- Purpose: holds one round glass filter, 45 mm across and 3 mm thick, square to the beam of a 100 W halogen lamp. The user lifts it out by hand from above.
- Datum: the beam's axis, which is level.
- The lamp head is 82 mm wide inside and 90 mm outside. Its side walls are slotted from the top down to seats 12 mm above the axis.
- The slots are 34.1 mm long along the beam and take four holders in a row.
- The head's top is 37 mm above the axis; 40 mm is free below it.
- The glass gets hot and must not be touched when the holder is laid down.
- 1,600 a year.

Four holders in 34.1 mm allow about 8.5 mm each, so the piece is a flat plate 8 mm thick. Heat rules out common plastics; 5052 aluminium plate can be laser cut in one operation, hole included, and then anodised.

The hole is 45.3 mm across. The 3 mm glass is cemented at mid-thickness, so each face lies 2.5 mm below the plate's and stays clear of a table.

Shoulders 12 mm above the axis rest on the wall seats and set the height. Below them the plate is 80.8 mm wide, with 0.6 mm of play per side, then narrows to 62 mm so that it finds its way in. Above, the ears span 92 mm and stand 1 mm out of each wall, where fingertips can lift them.

CAD program (FreeCAD, mm):

```python
"""Filter holder. For a 45 mm filter."""

import FreeCAD as App
import Part
from FreeCAD import Vector

HEAD_HALF = 45

half = [(18, -31), (31, -18), (31, -2), (40.4, 4), (40.4, 12), (HEAD_HALF + 1, 12), (HEAD_HALF + 1, 37)]
corners = half + [(-x, z) for x, z in half[::-1]]
points = [Vector(x, -4, z) for x, z in corners]
outline = Part.Face(Part.makePolygon(points + points[:1]))
part = outline.extrude(Vector(0, 8, 0))

# Round the edges that run along the beam, except those of the shoulders, 12 above the axis
edges = [
    e for e in part.Edges
    if abs(e.CenterOfMass.y) < 0.01 and abs(e.CenterOfMass.z - 12) > 0.01
]
part = part.makeFillet(2, edges)

part = part.cut(Part.makeCylinder(45.3 / 2, 8, Vector(0, -4, 0), Vector(0, 1, 0)))

result = part
Part.show(result)
```
